Wired on a workbench and then lifted into the base of a small robot, this plate carries its electrics and air valves. It rests on six M4 posts at x −255, 0 and 255, y 78 and 522 (x from the machine's middle, y from its front), 6.5 mm above a floor, and motors hang down to its level from y 544 back. Each unit has an M4 screw 4 mm beyond either short end, 8 mm in from its front edge at the left and from its rear edge at the right: supplies of 232 x 81 and 159 x 97 mm, four axis drives of 118 x 75, a spindle drive of 140 x 97, a controller of 160 x 100, a relay of 90 x 36, a filter of 65 x 45, a terminal strip of 90 x 30 and a valve block of 70 x 60, together 4 kg. A 120 x 80 circuit board on four posts, 110 x 70 apart, and an earth screw are added; the layout is free, air comes from the left at y 365, and 200 are built a year.

The units cover about 122,000 mm². A plate of 530 x 460 mm is twice that, which leaves lanes for wiring, and it ends at y 530, 14 mm short of the motors.

It is laser-cut from 1.9 mm galvanised sheet. The zinc needs no paint, so the earth screw finds bare metal. Between the two rows of posts, 444 mm apart, the units' 40 N and the sheet's own 36 N bend it about 1.4 mm.

M4 has under three threads in 1.9 mm, so every unit screw and the earth screw get a self-clinching nut in a 5.4 mm hole. The nuts stand 2 mm out below, and with the sag about 3.1 mm of the 6.5 mm remains. Four 4.2 mm holes take pressed posts for the board.

The axis drives stand in two rows toward the motors at the rear. The valves sit on the left, where the air enters.

The part in FreeCAD (millimetres):

```python
"""Electrical plate."""

import FreeCAD as App
import Part
from FreeCAD import Vector


def grid(us, vs):
    return [(u, v) for u in us for v in vs]


def both(size, middle=0):
    return (middle - size, middle + size)


STRONG = 1.9
CLEARANCE = {3: 3.4, 4: 4.5, 5: 5.5, 6: 6.6, 8: 9}
CLINCH = {3: 4.2, 4: 5.4}  # holes for self-clinching nuts
PLATE_EARTH = (55, 230)
TRAY_POSTS = grid((-255, 0, 255), (78, 522))
MOTOR_SUPPLY, LOGIC_SUPPLY = (-135, 452, 232, 81, 31), (-163, 330, 159, 97, 30)
AXIS_DRIVES = [(x, y, 118, 75, 34) for x, y in ((60, 470), (195, 470), (60, 380), (195, 380))]
SPINDLE_DRIVE, CONTROLLER = (180, 280, 140, 97, 33), (165, 150, 160, 100, 28)
STOP_RELAY, MAINS_FILTER, TERMINALS = (-22, 322, 90, 36, 32), (48, 280, 65, 45, 30), (-58, 250, 90, 30, 26)
VALVES = (-200, 210, 70, 60, 32)
UNITS = [MOTOR_SUPPLY, LOGIC_SUPPLY, *AXIS_DRIVES, SPINDLE_DRIVE, CONTROLLER, STOP_RELAY, MAINS_FILTER, TERMINALS, VALVES]
EAR = 8


def ear_holes(x, y, l, w, h=0):
    return [(x + hand * (l + EAR) / 2, y + hand * (w / 2 - 8)) for hand in (-1, 1)]


UNIT_SCREWS = [hole for unit in UNITS for hole in ear_holes(*unit)]
BOARD_L = 120
BOARD_W = 80
BOARD_AT = (-30, 145)
BOARD_HOLES = grid(both(BOARD_L / 2 - 5), both(BOARD_W / 2 - 5))
BOARD_POSTS = [(BOARD_AT[0] + x, BOARD_AT[1] + y) for x, y in BOARD_HOLES]


def block(xs, ys, zs, r):
    box = Part.makeBox(xs[1] - xs[0], ys[1] - ys[0], zs[1] - zs[0], Vector(xs[0], ys[0], zs[0]))
    corners = [e for e in box.Edges if e.BoundBox.ZLength > (zs[1] - zs[0]) / 2]
    return box.makeFillet(r, corners)


def drill(level, points, d, depth):
    """Holes that start on the level and run down."""
    return [Part.makeCylinder(d / 2, depth, Vector(x, y, level), Vector(0, 0, -1)) for x, y in points]


def clear(level, points, thread, depth):
    """Clearance holes for screws."""
    return drill(level, points, CLEARANCE[thread], depth)


def clinch(level, points, thread, depth):
    return drill(level, points, CLINCH[thread], depth)


plate = block(both(265), (70, 530), (0, STRONG), 4)
holes = clear(STRONG, TRAY_POSTS, 4, STRONG)
holes += drill(STRONG, BOARD_POSTS, 4.2, STRONG)
holes += clinch(STRONG, UNIT_SCREWS + [PLATE_EARTH], 4, STRONG)
plate = plate.cut(Part.makeCompound(holes))

result = plate
Part.show(result)
```
